- Right side wall of a bench robot's base, 470 mm long between front and rear panels. 300 a year.
- Datum: outer face, front end, underside; x inward, y back, z up, in mm.
- Two cross beams butt on the inner face, x 30, at y 40 and 340: M6 at z 59 and 79, a 6 mm dowel at z 69.
- A column bolts to the outer face: M6 at y 346 and 396, 6 mm dowels at y 371, all at z 25 and 100. Each bolt pulls up to 1.3 kN when the slide above hits its end stop.
- Feet: M10 at x 41, y 16 and 454; 310 N each if the loaded machine rocks on two.
- Floor from below: M4 at x 41, y 75, 235 and 395.
- Deck, 3 thick, flush at z 120: M3 at x 37, y 20, 235 and 450.
- Corner brackets inside: M4 at y 15 and 455, z 105.
- Leads cross through a 22 mm way at y 380, z 69.

Everything along this wall has the same section, so I extrude it in 6063-T6, saw it to 470 mm and anodise it. Three hollow rooms keep it light. The outer wall is 8 mm thick in the top and bottom rooms, where the column's M6 threads need depth, and 4 mm in the middle one. The cross beams' screws are driven from outside, so that middle wall has 11 mm access holes.

Two shelves grow from the inner face. A 5 mm ledge carries the deck 3 mm below the top. A 10 mm sole takes feet and floor screws: 310 N acts 11 mm from the wall, and over some 40 mm of sole that is about 5 MPa.

Column dowels are a press fit here, while the cross beams' dowels slide in, so the joint can be opened. The lead way is opened to 25 mm in the outer wall. A T-slot runs along the top.

The model, in CadQuery:

```python
"""Base side right. Built from the brief's datum, but with x outward, so the brief's x 30 is -30 here.

The places below are the machine's; the datum stands there at (229, 10, 46).
"""

import cadquery as cq

BASE_W, BASE_H, BASE_Z = 458, 120, 46
SIDE_Y, SIDE_L, SIDE_W = 10, 470, 30
REAR_Y, MID_Y = SIDE_Y + SIDE_L, SIDE_Y + SIDE_L / 2
SIDE_WALL, SIDE_PAD = 4, 8
SIDE_ROOMS = [(8, 46, SIDE_PAD), (50, 88, SIDE_WALL), (92, 109, SIDE_PAD)]  # from, to, outer wall
TEE_SLOT, TEE_LIP, TEE_W, TEE_H = 6, 2, 11, 5
LEDGE_W, LEDGE_T, SOLE_W, SOLE_T = 13, 5, 23, 10  # ledges for deck and feet
CROSS_H = 40
CROSS_YS = (50, 350)
CROSS_Z = 115
INNER_X = BASE_W / 2 - SIDE_W
BRACKET_HOLE = 15
BRACKET_Z = 151
DECK_T = 3
FOOT_X = 188
FOOT_YS = (26, 464)
COLUMN_D = 90
COLUMN_Y = 336
COLUMN_MID = COLUMN_Y + COLUMN_D / 2
COLUMN_BOLT_Y, COLUMN_BOLT_ZS = 25, (71, 146)
DUCT_D = 22
DUCT_Y = 390
DUCT_Z = 115
BED_W = 118
CLEARANCE = 6.6
COUNTERBORE = 11
LEAD_IN = 0.4
TIGHT = -0.02
EASY = 0.02
SIDES = (1, -1)

DECK_W, DECK_X = INNER_X - BED_W / 2, (INNER_X + BED_W / 2) / 2

# Hole places in the coordinates of the piece
CROSS_SCREWS = [(y - SIDE_Y, CROSS_Z + j * CROSS_H / 4 - BASE_Z) for y in CROSS_YS for j in SIDES]  # y, z
CROSS_DOWELS = [(CROSS_Z - BASE_Z, y - SIDE_Y) for y in CROSS_YS]  # z, y
BRACKET_SIDE = [(BRACKET_Z - BASE_Z, y - SIDE_Y) for y in (SIDE_Y + BRACKET_HOLE, REAR_Y - BRACKET_HOLE)]  # z, y
FLOOR_SIDE = [(MID_Y + j * 160 - SIDE_Y, FOOT_X - BASE_W / 2) for j in (-1, 0, 1)]  # y, x
FEET = [(y - SIDE_Y, FOOT_X - BASE_W / 2) for y in FOOT_YS]  # y, x
DECK_SCREWS = [(DECK_X + DECK_W / 2 - 7 - BASE_W / 2, MID_Y + j * 215 - SIDE_Y) for j in (-1, 0, 1)]  # x, y
COLUMN_BOLTS = [(COLUMN_MID + j * COLUMN_BOLT_Y - SIDE_Y, z - BASE_Z) for j in SIDES for z in COLUMN_BOLT_ZS]  # y, z
COLUMN_DOWELS = [(COLUMN_MID - SIDE_Y, z - BASE_Z) for z in COLUMN_BOLT_ZS]  # y, z
DUCT = [(DUCT_Y - SIDE_Y, DUCT_Z - BASE_Z)]  # y, z


def side_section():
    ledge_top = BASE_H - DECK_T
    lip = BASE_H - TEE_LIP
    outline = [
        (0, 0),
        (0, BASE_H),
        (-(SIDE_W - TEE_SLOT) / 2, BASE_H),
        (-(SIDE_W - TEE_SLOT) / 2, lip),
        (-(SIDE_W - TEE_W) / 2, lip),
        (-(SIDE_W - TEE_W) / 2, lip - TEE_H),
        (-(SIDE_W + TEE_W) / 2, lip - TEE_H),
        (-(SIDE_W + TEE_W) / 2, lip),
        (-(SIDE_W + TEE_SLOT) / 2, lip),
        (-(SIDE_W + TEE_SLOT) / 2, BASE_H),
        (-SIDE_W, BASE_H),
        (-SIDE_W, ledge_top),
        (-(SIDE_W + LEDGE_W), ledge_top),
        (-(SIDE_W + LEDGE_W), ledge_top - LEDGE_T),
        (-SIDE_W, ledge_top - LEDGE_T),
        (-SIDE_W, SOLE_T),
        (-(SIDE_W + SOLE_W), SOLE_T),
        (-(SIDE_W + SOLE_W), 0),
    ]
    s = cq.Workplane("XZ", origin=(0, SIDE_L, 0)).polyline(outline).close()
    for low, high, wall in SIDE_ROOMS:
        far = SIDE_W - SIDE_WALL
        s = s.moveTo(-(wall + far) / 2, (low + high) / 2).rect(far - wall, high - low)
    return s


# Each plane faces out of the material, so that holes go in from it
outer = cq.Workplane("YZ")
inner = cq.Workplane("ZY", origin=(-SIDE_W, 0, 0))
bottom = cq.Workplane("YX")
ledge = cq.Workplane("XY", origin=(0, 0, BASE_H - DECK_T))

body = side_section().extrude(SIDE_L).edges("|Y").fillet(0.5)

body = (
    body.copyWorkplane(outer)
    .pushPoints(CROSS_SCREWS)
    .cboreHole(CLEARANCE, COUNTERBORE, SIDE_WALL, SIDE_W)
    .pushPoints(COLUMN_BOLTS)
    .hole(6, SIDE_PAD)
    .pushPoints(COLUMN_DOWELS)
    .cskHole(6 + TIGHT, 6 + TIGHT + 2 * LEAD_IN, 90, SIDE_PAD)
    .pushPoints(DUCT)
    .cboreHole(DUCT_D, DUCT_D + 3, SIDE_WALL, SIDE_W)
)

body = (
    body.copyWorkplane(inner)
    .pushPoints(CROSS_DOWELS)
    .cskHole(6 + EASY, 6 + EASY + 2 * LEAD_IN, 90, SIDE_WALL)
    .pushPoints(BRACKET_SIDE)
    .hole(4, SIDE_WALL)
)

# Threads lie at the major diameter
body = (
    body.copyWorkplane(bottom)
    .pushPoints(FLOOR_SIDE)
    .hole(4, SOLE_T)
    .pushPoints(FEET)
    .hole(10, SOLE_T)
)

result = body.copyWorkplane(ledge).pushPoints(DECK_SCREWS).hole(3, LEDGE_T)
```
